Pressing a carbon brush on a spinning 76 mm steel flange, this spring also carries the brush's earth current away. Take the centre of the brush's back as datum: the back is 12 mm long and 7 mm wide, lies 8 mm off the flange when new, and has an M3 thread in its middle, in a metal insert 4.2 mm deep. The fixed block's 18 × 7 mm face has its centre 43.1 mm along and 4.5 mm further from the flange, is turned 15° away from it, and has two M2.5 threads 12.4 mm apart. The force should be 2 to 3 N when new, with contact kept through 4 mm of wear; 150 a year.

Spring and conductor in one piece means phosphor bronze. The blank is laser-cut from 0.5 mm strip, 7 mm wide like the brush, and gets a single bend on a 2 mm radius, which stands at 15° as fitted, so that it lies flat on both the brush and the block.

The free length from block to brush screw is about 35 mm. With 110 GPa and a section of 7 × 0.5 mm, the stiffness is 3 × 110,000 × 0.073 / 34.6³ = 0.58 N/mm. The shape described is the loaded one. The leaf is formed 10° straighter, which puts its free end about 4.5 mm nearer the flange and gives 2.6 N when new. After 4 mm of wear some 0.3 N is left: still touching, but lightly. The brush has to be changed a little sooner, at 3.5 mm of wear and some 0.6 N, as its insert would meet the flange at 8 - 4.2 = 3.8 mm. The holes are 3.4 and 2.9 mm, with play for the screws.

The part in build123d (millimetres):

```python
"""Brush leaf. Its origin is on its inner face, behind the brush, at the leaf's edge: the centre of the brush's back is at z = 3.5. The flange lies toward +y."""

from build123d import *

CLEAR = {2.5: 2.9, 3: 3.4, 4: 4.5, 5: 5.5, 6: 6.6, 8: 9}
LEAF_BEND = 15
LEAF_RADIUS = 2
LEAF_T = 0.5
LEAF_W = 7
LEAF_NOSE = 7
LEAF_LONG = 26
LEAF_SHORT = 26
BLOCK_L = 18
LEAF_SCREW_GAP = 12.4


def facing(way, *points):
    """Places on a face that looks along `way`."""
    return Locations(*[Location(Plane(p, z_dir=way)) for p in points])


knee = Pos(LEAF_LONG, -LEAF_RADIUS - LEAF_T) * Rot(0, 0, -LEAF_BEND) * Pos(0, LEAF_RADIUS)
with BuildPart() as leaf:
    with BuildSketch():
        with Locations((-LEAF_NOSE, 0)):
            Rectangle(LEAF_NOSE + LEAF_LONG, LEAF_T, align=(Align.MIN, Align.MAX))
        with Locations(knee):
            Rectangle(LEAF_SHORT, LEAF_T, align=Align.MIN)
        with BuildLine():
            arcs = [CenterArc((LEAF_LONG, -LEAF_RADIUS - LEAF_T), r, 90, -LEAF_BEND) for r in (LEAF_RADIUS, LEAF_RADIUS + LEAF_T)]
            for end in (0, 1):
                Line(arcs[0] @ end, arcs[1] @ end)
        make_face()
    extrude(amount=LEAF_W, dir=(0, 0, 1))
    with facing((0, 1, 0), (0, 0, LEAF_W / 2)):
        Hole(CLEAR[3] / 2, 1)
    with Locations(*[knee * Pos(LEAF_SHORT - BLOCK_L / 2 + side * LEAF_SCREW_GAP / 2, 0, LEAF_W / 2) * Rot(90, 0, 0) for side in (-1, 1)]):
        Hole(CLEAR[2.5] / 2, 1)

result = leaf.part
```
